This rail runs along each upper side of a machine body, from the rear post to a sloping bar that carries the machine's head. Lengths are forward from the rear post's front face, heights from the shop floor.

- The bar's back face leans rearward 30 degrees from vertical. At 1,414.6 mm high it is 851.9 mm forward.
- A lid closes on the body's top, at 1,440 mm. The side door opening ends at 1,379 mm.
- A side plate lies against the outer face, 4.8 mm in from the body's side. Two cross tubes, 50.8 mm square, meet the inner face at 419 and 803 mm, flush with the top.
- On the left rail only, a 250 N lid strut pivots on an M6 screw in the inner face, 36.5 mm in from the body's side, 39.2 mm forward and 1,402 mm high.
- Load: half of the 300 kg head, 1.5 kN, up or down at the front end.
- Yearly need: 120.

I treat the rail as a cantilever from the rear post, although the side plate and cross tubes help it. S235 tube of 50.8 x 31.75 mm with 4.76 mm walls stands on edge, level with the cross tubes. At the vent hole, 20 mm from the post, it sees 1,500 N x 832 mm / 7,200 mm3 = 173 MPa. Laid flat it would reach about 230 MPa, too near the 235 MPa yield.

The front end is sawn at 30 degrees, so it meets the sloping bar over its whole section. That makes the underside 866.6 mm long and the top 837.2 mm.

The strut's M6 thread is cut straight into one side wall, which gives it nearly five turns. The right rail has the same hole, hidden against the side plate, so both sides use one part. The 4 mm vent is in the underside and lets gas out during welding.

CAD program (build123d, mm):

```python
"""Top rail. The origin is in the middle of its rear end, 1,414.6 mm above the floor; y points to the rear, and x to the inner face of the left rail."""

import math
from build123d import *

X = Vector(1, 0, 0)
Z = Vector(0, 0, 1)
ADD = Mode.ADD
CUT = Mode.SUBTRACT


def sin(angle):
    return math.sin(math.radians(angle))


def cos(angle):
    return math.cos(math.radians(angle))


def tan(angle):
    return math.tan(math.radians(angle))


def both(half, middle=0):
    return middle - half, middle + half


def rect(xs, ys, r=0):
    return [(xs[0], ys[0], r), (xs[1], ys[0], r), (xs[1], ys[1], r), (xs[0], ys[1], r)]


def spot(point, way=Z, across=None):
    """A place whose z points that way, and whose x points across."""
    return Location(Plane(point, x_dir=across, z_dir=way))


TUBE, TUBE_W, TUBE_WALL, TUBE_R = 50.8, 31.75, 4.76, 6  # frame tubes
LENGTH = 1320
KNEE_Z = 812
TOP_Z = 1440
LEAN = 30
SLOPE_BAR = 38.1
TOP_RAIL_Z = TOP_Z - TUBE / 2
VENT_HOLE = 4
STAY_PIVOTS = [(1230, 1402), (996, 1448.5)]
FACE_PROUD = 8
FACE_T = 30
OUT = Vector(0, -cos(LEAN), sin(LEAN))


def sketch(corners):
    """A face through (x, y) or (x, y, radius) corners."""
    with BuildSketch(mode=Mode.PRIVATE) as face:
        Polygon(*[c[:2] for c in corners], align=None)
        for x, y, radius in (c for c in corners if len(c) > 2 and c[2]):
            fillet(face.vertices().sort_by_distance((x, y, 0))[0], radius)
    return face.sketch


def raise_face(face, start, end, plane=Plane.XY, mode=ADD):
    extrude(plane.offset(start) * face, end - start, dir=plane.z_dir, mode=mode)


def prism(corners, start, end, plane=Plane.XY, mode=ADD):
    raise_face(sketch(corners), start, end, plane, mode)


def peg(d, points, way, length, mode=ADD):
    with Locations(*[spot(p, way) for p in points]):
        Cylinder(d / 2, length, align=(Align.CENTER, Align.CENTER, Align.MIN), mode=mode)


def drill(d, points, way, depth):
    peg(d, points, way, depth, CUT)


def tube(w, h, start, end, plane=Plane.XY, wall=TUBE_WALL, r=TUBE_R):
    prism(rect(both(w / 2), both(h / 2), r), start, end, plane)
    prism(rect(both(w / 2 - wall), both(h / 2 - wall), r - wall), start, end, plane, CUT)


def slope_y(z, depth):
    """How far behind the body's front a plane parallel to the sloping bar passes a height. Its depth counts from the front of the head's plate, which lies on the bar."""
    return (z - KNEE_Z) * tan(LEAN) + (depth - FACE_PROUD) / cos(LEAN)


def top_rail_nose():
    return slope_y(TOP_RAIL_Z, FACE_T + SLOPE_BAR) - (LENGTH - TUBE)


y, z = STAY_PIVOTS[0]
with BuildPart() as rail:
    tube(TUBE, TUBE_W, top_rail_nose() - TUBE, 0, Plane.ZX)
    split(bisect_by=Plane((0, top_rail_nose(), 0), z_dir=-OUT))  # mitre against the slope bar
    drill(VENT_HOLE, [(0, -20, -TUBE / 2)], Z, TUBE_WALL)
    drill(6, [(TUBE_W / 2, y + TUBE - LENGTH, z - TOP_RAIL_Z)], -X, TUBE_WALL)

result = rail.part
```
